A gantry's welded box column is closed at front and back by two flat face plates. This part closes one of its narrow sides from top to bottom. Heights are from the floor, distances from the column's centre line.

- The face plates' inner faces are 264 mm apart.
- Their edges, with which this part lies flush, run 150 mm out from 2,085 mm down to 1,030 mm. From there they flare at 30° from the vertical to the base plate's top at 20 mm. The corner is rounded to 12 mm.
- A cap plate lies on top at 2,085 mm.
- Load: up to 12 kN, push or pull, along the column.
- Painted after welding; dusty hall.
- 180 a year.

The side has one change of direction, so one strip with one bend covers it. Two plates would need another weld across the knee, where the force turns. I cut the strip from 8 mm S235 by laser, 264 mm wide to fit between the face plates, and bend it 30° with an inside radius of 12 mm, which follows their rounded corner.

In the flare, 12 kN becomes 12/cos 30° = 13.9 kN. Over 264 x 8 = 2,112 mm² that is under 7 MPa, so strength doesn't set the thickness. Eight millimetres gives a stiff wall and enough metal for the long welds.

The lower end is cut square to the strip, not level with the floor. Its inner edge touches the base plate and its outer edge stands 4 mm above it. That wedge opens outward and takes the weld without a bevel being ground.

The part in build123d (millimetres):

```python
"""Flank."""

from functools import cache
from math import radians, sin, tan
from build123d import *

COLUMN_W, COLUMN_D, COLUMN_TOP = 300, 280, 2085
COLUMN_T, KNEE_R = 8, 12
KNEE_Z, FLARE = 1030, 30
BASE_T = 20


def folded(plane, corners, t, r):
    """The section of bent sheet, from the corners of its middle line and the inside radius."""
    with BuildSketch(plane) as section:
        with BuildLine():
            FilletPolyline(*corners, radius=r + t / 2)
        trace(line_width=t)
    return section.sketch


COLUMN_IN = (COLUMN_W - 2 * COLUMN_T, COLUMN_D - 2 * COLUMN_T)


@cache
def make_flank():
    x, knee = (COLUMN_W - COLUMN_T) / 2, KNEE_Z - COLUMN_T / 2 * tan(radians(FLARE / 2))
    toe = BASE_T + COLUMN_T / 2 * sin(radians(FLARE))
    with BuildPart() as flank:
        section = folded(Plane.XZ, [(x, COLUMN_TOP), (x, knee), (x + (knee - toe) * tan(radians(FLARE)), toe)], COLUMN_T, KNEE_R)
        extrude(section, amount=COLUMN_IN[1] / 2, both=True)
    return flank.part


result = make_flank()
```
